- Joins a small plastic fan wheel to its motor's shaft, in a robot that falls if the joint slips.
- Motor shaft: ⌀3.0 steel, plain and round. It enters from one end and reaches through the full length.
- Fan wheel: glass-filled plastic, moulded round the hub. Its boss is 7 mm long and 8.6 mm across at the thin end, and needs at least 1 mm of plastic all round.
- 21,000 rpm one way, 18 mN m at most, and a light pull along the shaft from the fan's 2,800 Pa.
- It must run true, without any later machining.
- Damp air.
- One for each robot, 50,000 a year.

Plastic pressed straight on a steel shaft creeps and lets go in time, so the wheel gets a metal bore. It is turned from bar, in free-cutting phosphor bronze, C54400. Bore and outside are cut in one chucking, which keeps them true to each other.

The hub is 6 mm across and 7 mm long, as long as the boss, and leaves 1.3 mm of plastic at the thin end. The bore is 2.97 mm for the 3.0 mm shaft. That is 1% of interference, beyond the bronze's elastic range, so the hub stretches a little and grips hard. It needs little: 18 mN m is 12 N at the shaft's surface, and 2 MPa of contact pressure would hold that at a friction of 0.1. A 0.3 mm lead-in at one end starts the shaft.

Free-cutting brass would turn faster. But brass that stays stretched to its yield can crack in damp air with a trace of ammonia, which some glass cleaners give off, and a split hub lets go of the shaft. The bronze resists such cracking.

On the outside a groove, 2.5 mm wide and 0.5 mm deep, fills with plastic and stops the wheel from sliding off. The torque needs a knurl beside it: on smooth lands only the plastic's shrinkage would hold the 18 mN m. So each 2.25 mm land has a straight knurl of 38 teeth at 0.5 mm pitch, 0.2 mm deep and 6 mm over its crests. It is rolled before the bore is finished, so that the rolling can't squeeze the bore out of size.

The part in build123d (millimetres):

```python
"""Impeller hub. A knurled insert of phosphor bronze C54400, moulded into the impeller and pressed on the motor's shaft."""

import math
from build123d import *

DRAFT = 0.6
CUT = Mode.SUBTRACT
BLADE_W = 6.0
SHROUD_Z = 40.0
SHROUD_T = 1.4
DISC_T = 1.5
HUB_D, HUB_BORE, HUB_GROOVE, HUB_Z = 6.0, 2.97, (5.0, 2.5), (SHROUD_Z + SHROUD_T + 0.5, SHROUD_Z + SHROUD_T + BLADE_W + DISC_T)
KNURL_TEETH, KNURL_DEPTH = 38, 0.2  # 0.5 pitch, rolled before the bore is finished


def rounded(corners):
    """An outline through corners (x, y, radius)."""
    with BuildSketch() as outline:
        Polygon(*[(x, y) for x, y, _ in corners], align=None)
        for x, y, r in corners:
            if r:
                fillet(outline.vertices().sort_by_distance((x, y, 0))[0], r)
    return outline.sketch


def span(size, middle=0.0):
    return (middle - size / 2, middle + size / 2)


def post(d, z0, z1, mode=Mode.ADD, draft=DRAFT):
    """A round boss or cored hole, d across at z0, that narrows toward z1."""
    radii = (d / 2, d / 2 - abs(z1 - z0) * math.tan(math.radians(draft)))
    with Locations((0, 0, (z0 + z1) / 2)):
        if draft:
            Cone(*(radii if z1 > z0 else radii[::-1]), abs(z1 - z0), mode=mode)
        else:
            Cylinder(d / 2, abs(z1 - z0), mode=mode)


def core_pin(d, z0, z1, lead_in=0.3, mode=Mode.ADD, draft=0.0):
    """The pin that forms a hole, flared at its mouth, z0."""
    tip = d / 2 - abs(z1 - z0) * math.tan(math.radians(draft))
    turned((0, z0), (d / 2 + lead_in, z0), (d / 2, z0 + math.copysign(lead_in, z1 - z0)), (tip, z1), (0, z1), mode=mode)


def bore(d, z0, z1, lead_in=0.0):
    """A straight hole whose mouth is at z0."""
    if lead_in:
        core_pin(d, z0, z1, lead_in, CUT)
    else:
        post(d, z0, z1, CUT, draft=0)


def turned(*points, mode=Mode.ADD):
    """Revolves the section (radius, z) or (radius, z, corner radius) about z."""
    with BuildPart() as tool:
        revolve(Plane.XZ * rounded([(*p, 0)[:3] for p in points]), Axis.Z)
    add(tool.part, mode=mode)


def hub_blank():
    (low, top), r, root = HUB_Z, HUB_D / 2, HUB_GROOVE[0] / 2
    below, above = span(HUB_GROOVE[1], (low + top) / 2)
    with BuildPart() as blank:
        turned((0, low), (r, low), (r, below), (root, below), (root, above), (r, above), (r, top), (0, top))
        with BuildSketch():
            with PolarLocations(0, KNURL_TEETH):
                Polygon((r - KNURL_DEPTH, 0), (r + 0.05, -KNURL_DEPTH - 0.05), (r + 0.05, KNURL_DEPTH + 0.05), align=None)
        extrude(amount=2 * top, mode=CUT)  # the knurl, which carries the torque; the groove lies deeper
    return blank.part


with BuildPart() as hub:
    add(hub_blank())
    bore(HUB_BORE, HUB_Z[1], HUB_Z[0], 0.3)

result = hub.part
```
